In each wing of a survey drone, a fixed tube joins two plug-in rotor arms, one ahead and one behind. Measure from the tube's front end; its rear end is at 295 mm.

Sockets with 22.9 mm shanks are bonded 25 mm into both ends. An M3 set screw, reached from below, locates each socket 18 mm from the end. Wing fittings with 25.4 mm bores hold the tube over its first 30 mm and last 66 mm; their supporting webs stand at 28 and 231 mm.

Two cable bundles enter from the inboard side, 35° above horizontal, at 130 and 165 mm, through rubber grommets made for a 14 mm hole in a 1 mm wall. Each rotor lifts 55 N, one 327 mm ahead of the front end and the other 223 mm behind the rear end. We build 200 a year, for left and right wings.

The front rotor governs: 55 N x (327 + 28) mm = 19.5 N m at the first web. A 25 x 23 mm tube has a section modulus of 435 mm³, so the full section sees 45 MPa.

The cable ports weaken it more, each removing about a fifth of the circumference. I estimate 65 MPa there, and even three times that at the hole's edge stays below the yield of 6061-T6, about 240 MPa. Carbon tube would save 26 g, but a large port cuts its fibres and invites splitting. Aluminium is sawn to length, drilled in a jig and anodised.

The 14 mm ports lie 130 mm from opposite ends. Turned end for end, the same tube therefore fits the other wing with its ports still inboard. Two 3.1 mm holes underneath, 18 mm from the ends, pass the set screws. The 23 mm bore leaves 0.05 mm all round the socket shanks for adhesive.

The model, in CadQuery:

```python
"""Boom tube. As fitted in the left wing, z runs aft from the tube's front end, x up and y outboard.
BOOM_ENDS and BOOM_PORTS are counted aft from the aircraft's nose."""

import math

import cadquery as cq

BOOM_D = 25
BOOM_BORE = 23
BOOM_ENDS = (367, 662)
BOOM_PORTS, BOOM_PORT_D, BOOM_PORT_RISE = (497, 532), 14, 35
BOOM_SCREW_Z = -18
CLOCK_HOLE = 3.1

rise = math.radians(BOOM_PORT_RISE)
PORT_PLANE = cq.Plane(origin=(0, 0, 0), xDir=(0, 0, 1), normal=(math.sin(rise), -math.cos(rise), 0))
PORTS = [(y - BOOM_ENDS[0], 0) for y in BOOM_PORTS]
BOOM_SCREWS = (-BOOM_SCREW_Z, BOOM_ENDS[1] - BOOM_ENDS[0] + BOOM_SCREW_Z)

ports = cq.Workplane(PORT_PLANE).pushPoints(PORTS).circle(BOOM_PORT_D / 2).extrude(BOOM_D)
screws = (
    cq.Workplane("YZ")
    .pushPoints([(0, z) for z in BOOM_SCREWS])
    .circle(CLOCK_HOLE / 2)
    .extrude(-BOOM_D)
)

boom = (
    cq.Workplane("XY")
    .circle(BOOM_D / 2)
    .circle(BOOM_BORE / 2)
    .extrude(BOOM_ENDS[1] - BOOM_ENDS[0])
    .cut(ports)
    .cut(screws)
)

result = boom
```
